- Holds an air gripper in a lathe's boring-bar holder and closes the rear of its cylinder.
- Datum: axis and the gripper body's rear face, z = 0, positive into the body.
- Holder: 20 mm H7 bore, at least 60 mm deep, clamp screws on one side.
- Body: 62 mm across; 42 mm seat, 5.7 mm deep, its mouth chamfered 0.4 mm radially by 0.7 mm axially. M5 threads at radius 26.5, at 0, 120 and 240°. A 3 mm dowel stands out 2 mm at radius 26.5, 210°.
- An air drilling opens into the seat's wall around z = 5.2 and must stay open.
- The piston must stop at z = 5, with air still reaching its rear. Its bolt head, 8.5 mm across, then reaches z = −0.2.
- Loads: 1,140 N sideways at z = 69.9, and 8 bar on the seat's area.
- Coolant outside, moist air inside. 800 a year.

Bending sets the root. At the end of its 3 mm radius, 7.5 mm behind the datum, the 19.6 mm section sees 1,140 × 77.4 / 739 = 119 MPa before the notch effect. C45 carries that, and the shank can be induction hardened and ground. Bare, it rusts in coolant and moist air, and loose rust would wear the piston's seal, so it gets 10 µm of chemical nickel all over. Shank and pilot are drawn and machined 0.02 mm under size for it: the shank grows from 19.98 mm to 20 h7, and the pilot from 41.905 to 41.925 mm. A hardened shank is baked after plating, against hydrogen embrittlement.

The shank, a 61 × 4.5 mm flange and the cylinder's cap are turned as one piece, which saves a separate cap. The pilot fits the 42 mm seat and takes the side load, so the M5 screws carry no shear. It is 4.5 mm long, which leaves most of the air drilling's mouth open, and has a groove for a 39.5 × 1.5 O-ring.

A ring on the pilot rises to z = 5 and stops the piston, with a 0.5 mm gap round it for air. The pocket inside is 11 mm wide and clears the bolt head.

The shank is 62 mm long. The flange screws' low heads, 3.5 mm high, meet the holder first, so 58.5 mm enters its bore. A flat 1.5 mm deep takes the holder's screws. The dowel hole is blind, so the dowel cannot work out.

CAD program (build123d, mm):

```python
"""Shank. z = 0 is the face that lies on the body. The pilot caps the cylinder, and its raised ring stops the piston."""

import math
from build123d import *

JAWS = 3
PISTON_STROKE = 8
PLAY = 0.05  # of running fits
ANODISE = 0.025  # half of the hard coat grows outward on each face, so a slot or bore closes by this much
GUIDE_PLAY = PLAY + ANODISE  # of all that fits in the body, before anodising
NICKEL = 0.01  # chemical nickel on every face; shank and pilot are drawn under size for it
EDGE = 0.3  # lead-ins and broken edges
DRILL_POINT = 140
CLEARANCE = {2.5: 2.9, 3: 3.4, 5: 5.5}
BODY_L = 46.5
CAVITY_FLOOR = -17.5
ROD_SEAL_Z = CAVITY_FLOOR - 1
ROD_GROOVE_W = 4.5
ROD_LAND = 3.5  # guides the piston rod between its seal and the cylinder
BORE_FLOOR = ROD_SEAL_Z - ROD_GROOVE_W - ROD_LAND
CAP_D = 42  # the seat of the flange's pilot, which caps the cylinder
FLANGE_D = 61
FLANGE_T = 4.5
FLANGE_CHAMFER = 0.5
FLANGE_SCREW_R = 26.5
FLANGE_M = 5
SHANK_D = 20 - 2 * NICKEL  # 20 h7 after plating
SHANK_L = 62
SHANK_CHAMFER = 1
SHANK_FILLET = 3  # lower than the screws' heads, so that it stays clear of the holder
SHANK_RELIEF = (0.2, 5)  # depth and width of the grinding relief
FLAT_DEPTH = 1.5  # for the holder's clamp screws
FLAT_L = 50
DOWEL_ANGLE = 210
DOWEL_HOLE = (3.1, 2.6)  # blind in the flange, which shuts the dowel in
PISTON_T = 6.5
PISTON_HUB_D = 18
PISTON_HUB_H = 0.5
PISTON_FRONT = BORE_FLOOR - PISTON_STROKE - PISTON_HUB_H
PILOT_D = CAP_D - GUIDE_PLAY - 2 * NICKEL  # takes all side load, so that the screws near the rim only clamp
PILOT_L = 4.5
PILOT_FILLET = 0.3
CAP_GROOVE_D = 39.7
CAP_GROOVE_W = 2
CAP_GROOVE_Z = 2.6
STOP_TOP = BODY_L + PISTON_FRONT - PISTON_T  # a ring as wide as the piston's hub stops it
POCKET_D = 11  # for the head of the piston's bolt
POCKET_DEPTH = 6


def polar(r, angle):
    return r * math.cos(math.radians(angle)), r * math.sin(math.radians(angle))


def point_length(d):
    """Length of a drill's point."""
    return d / 2 / math.tan(math.radians(DRILL_POINT / 2))


def turned(profile):
    """A solid of revolution about Z from (radius, z) corners."""
    with BuildPart() as solid:
        with BuildSketch(Plane.XZ) as section:
            Polygon(*profile, align=None)
        revolve(section.sketch, axis=Axis.Z)
    return solid.part


def drilled(d, depth):
    """The room of a blind hole that runs from z = 0 downward."""
    return turned([(0, 0), (d / 2, 0), (d / 2, -depth), (0, -depth - point_length(d))])


flange, pilot, shank, end = FLANGE_D / 2, PILOT_D / 2, SHANK_D / 2, -FLANGE_T - SHANK_L
stop, pocket, (deep, wide) = PISTON_HUB_D / 2, POCKET_D / 2, SHANK_RELIEF
with BuildPart() as part:
    with BuildSketch(Plane.XZ) as section:
        Polygon((0, STOP_TOP - POCKET_DEPTH), (pocket, STOP_TOP - POCKET_DEPTH), (pocket, STOP_TOP - EDGE), (pocket + EDGE, STOP_TOP),
                (stop, STOP_TOP), (stop + STOP_TOP - PILOT_L, PILOT_L), (pilot - EDGE, PILOT_L), (pilot, PILOT_L - EDGE), (pilot, 0),
                (flange - EDGE, 0), (flange, -EDGE), (flange, FLANGE_CHAMFER - FLANGE_T), (flange - FLANGE_CHAMFER, -FLANGE_T), (shank - deep, -FLANGE_T),
                (shank - deep, -FLANGE_T - wide + 2 * deep), (shank, -FLANGE_T - wide), (shank, end + SHANK_CHAMFER), (shank - SHANK_CHAMFER, end), (0, end), align=None)
        fillet(section.vertices().sort_by_distance((shank - deep, -FLANGE_T))[0], SHANK_FILLET)
        fillet(section.vertices().sort_by_distance((pilot, 0))[0], PILOT_FILLET)
        with Locations((CAP_GROOVE_D / 2, CAP_GROOVE_Z)):
            Rectangle(pilot, CAP_GROOVE_W, align=(Align.MIN, Align.CENTER), mode=Mode.SUBTRACT)
    revolve(axis=Axis.Z)
    with Locations((FLAT_DEPTH - shank, 0, end)):
        Box(SHANK_D, SHANK_D, FLAT_L, align=(Align.MAX, Align.CENTER, Align.MIN), mode=Mode.SUBTRACT)
    with PolarLocations(FLANGE_SCREW_R, JAWS):
        Hole(CLEARANCE[FLANGE_M] / 2)
    add(Pos(*polar(FLANGE_SCREW_R, DOWEL_ANGLE)) * drilled(*DOWEL_HOLE), mode=Mode.SUBTRACT)

result = part.part
```
